Five 12 inch flanges on each turbine have to stay shut during shipping and storage, which makes 60 covers a year. The flanges are 483 mm in diameter and follow ASME B16.5 class 150, with 12 tapped M24 holes on a 432 mm circle. The largest bore is 305 mm. There is no pressure behind the cover; it must keep out rain, dirt and animals, and bear a fitter's boot, say 1.5 kN. It comes off once on site and is then scrapped or sent back, so it should cost little and go on quickly. Nothing limits the room outside the flange.

A flat disc does the job. It is 483 mm in diameter, like the flange, so no sealing face is left bare. Metal on metal it does not keep out rain, though: plate as rolled is not flat enough to close on the flange all round, and four bolts do not seal the gaps between them. So each cover has a gasket of 3 mm rubber sheet, 483 mm outside and 305 mm inside, with the same four holes. Dabs of glue hold it to the disc, so that both go on in one lift, even on a flange that faces down. Through disc and gasket, bolts 50 mm long still reach 32 mm into the flange. The model below is the steel disc; the gasket is cut from sheet to the sizes given here.

Without pressure, every third thread is enough: four 26 mm holes on 432 mm take M24 bolts. They go on in a third of the time that twelve would take.

The disc is 15 mm thick. A boot in the middle of the 305 mm bore stresses it to only about 8 MPa, so strength does not set this figure. The thickness keeps the rim flat between bolts that are 305 mm apart, and lets the cover survive rough handling.

S355 plate is cheap. Outline and holes are cut in one pass without machining, and paint keeps off rust during storage.

The model, in OpenSCAD:

```openscad
// Large blank: the steel disc. A gasket of 3 mm rubber sheet, 483 x 305 with the same four holes, is glued to its underside.

$fn = 360;

CLEARANCE = 26;  // M24, ISO 273 medium
COVER_T = 15;

// To suit ASME B16.5, 12 inch class 150. Oil, or air at 5 bar, comes only with the site's pipes: this cover holds no pressure
LARGE_D = 483;
BOLT_CIRCLE_D = 432;
BOLT_COUNT = 4;
FIRST_BOLT = 75;

eps = 0.1;

module circle_of(d, count, first) {
    for (k = [0 : count - 1])
        rotate([0, 0, first + 360 * k / count])
            translate([d / 2, 0, 0])
                children();
}

difference() {
    cylinder(d = LARGE_D, h = COVER_T);
    circle_of(BOLT_CIRCLE_D, BOLT_COUNT, FIRST_BOLT)
        translate([0, 0, -eps])
            cylinder(d = CLEARANCE, h = COVER_T + 2 * eps, $fn = 96);
}
```
